Each castor of a driverless truck hangs on a frame that swings 5° down and 6° up about a 20 mm cross pin. Please design the side member that joins castor block to pin, one on each side of the block; 1,200 a year.

Datum is the pin's axis; "ahead" is toward the castor. The steel block is 60 wide and reaches from 125 to 195 ahead and from 60 to 145 above. A 60 mm square spring seat, 12 thick, sits between the two members, centred 75 ahead, its underside 28 above. The wheel, 115 × 55, swivels about a vertical line 160 ahead; trailing, its axle is 128 ahead and 32.5 below. The chassis plate's top is 45 below and ends 65 ahead. When the truck is lifted, the frame must come to rest on it at 5° down. A wheel striking a sill puts 325 N m into the block.

The member is flat, and everything it joins lies beside it, so it is laser-cut from 5 mm S355 and welded to block and spring seat. Two share the 325 N m. Just behind the block the plate is about 65 deep, which gives 162 N m / 3,500 mm³ = 46 MPa.

The wheel decides the lower edge. It runs down in a straight slope that passes 61 from the axle of the trailing wheel, whose radius is 57.5. The corners on this edge are rounded at 20.

Near the pin the edge drops into a toe, from 40 to 62 ahead. Its end is cut at 5°, so that it lands flat on the chassis plate when the frame hangs down, and it stays about 3 mm clear when the frame is level. The frame thus needs no separate lower stop.

At the block the plate stays at least 6 inside the outline, which leaves a ledge for the fillet. The pin's hole is 20.3, in an 18 mm radius boss.

The model, in FreeCAD:

```python
"""Castor arm. Its lower edge clears the swivelling wheel; its toe lands flat on the base plate when the truck is lifted.

Drawn flat: x is 0 at the pin and negative ahead; y is the height above the floor, with the pin at 90."""

import math
import FreeCAD as App
import Part
from FreeCAD import Vector


def sin(degrees):
    return math.sin(math.radians(degrees))


def cos(degrees):
    return math.cos(math.radians(degrees))


SIDES = (-1, 1)
GROUND_CLEAR, BASE_T = 30, 15
BASE_Z = GROUND_CLEAR + BASE_T
CASTOR_X = -160
CASTOR_FORK_T = 5
CARRIER_Z = 150
CARRIER_L = 70
CARRIER_SEAT = 80
SWIVEL_TOP = CARRIER_Z + CARRIER_SEAT
SWING_Z = 90
SWING_DROP = 5
ARM_T, ARM_BOSS_R, ARM_TOE_X, ARM_KNEE_Z, ARM_MARGIN = CASTOR_FORK_T, 18, (-62, -40), 80, 6
PLAIN_BEARING = (20, 35, 16)


def outline(corners):
    """Closed face through corners (u, v, r); the third number rounds the corner."""
    arcs = []
    for before, corner, after in zip(corners[-1:] + corners[:-1], corners, corners[1:] + corners[:1]):
        tip, r = Vector(corner[0], corner[1], 0), corner[2]
        back = (Vector(before[0], before[1], 0) - tip).normalize()
        on = (Vector(after[0], after[1], 0) - tip).normalize()
        half = back.getAngle(on) / 2
        setback = r / math.tan(half)
        middle = tip + (back + on).normalize() * (r / math.sin(half) - r)
        arcs.append((tip + back * setback, middle, tip + on * setback))
    edges = []
    for arc, following in zip(arcs, arcs[1:] + arcs[:1]):
        edges.append(Part.Arc(*arc).toShape())
        edges.append(Part.LineSegment(arc[2], following[0]).toShape())
    return Part.Face(Part.Wire(edges))


toe = [(x, SWING_Z + (BASE_Z - SWING_Z - x * sin(SWING_DROP)) / cos(SWING_DROP), 3) for x in ARM_TOE_X]
front, back = (CASTOR_X + side * (CARRIER_L / 2 - ARM_MARGIN) for side in SIDES)
low, high = CARRIER_Z + ARM_MARGIN, SWIVEL_TOP - ARM_MARGIN
arm = outline([(front, high, 3), (front, low, 3), (back - 14, low, 20), (ARM_TOE_X[0], ARM_KNEE_Z, 20), *toe,
               *[(ARM_BOSS_R, SWING_Z + side * ARM_BOSS_R, ARM_BOSS_R) for side in SIDES],
               (back, high, 8)]).extrude(Vector(0, 0, ARM_T))
arm = arm.cut(Part.makeCylinder((PLAIN_BEARING[0] + 0.3) / 2, ARM_T, Vector(0, SWING_Z, 0)))

result = arm
Part.show(result)
```
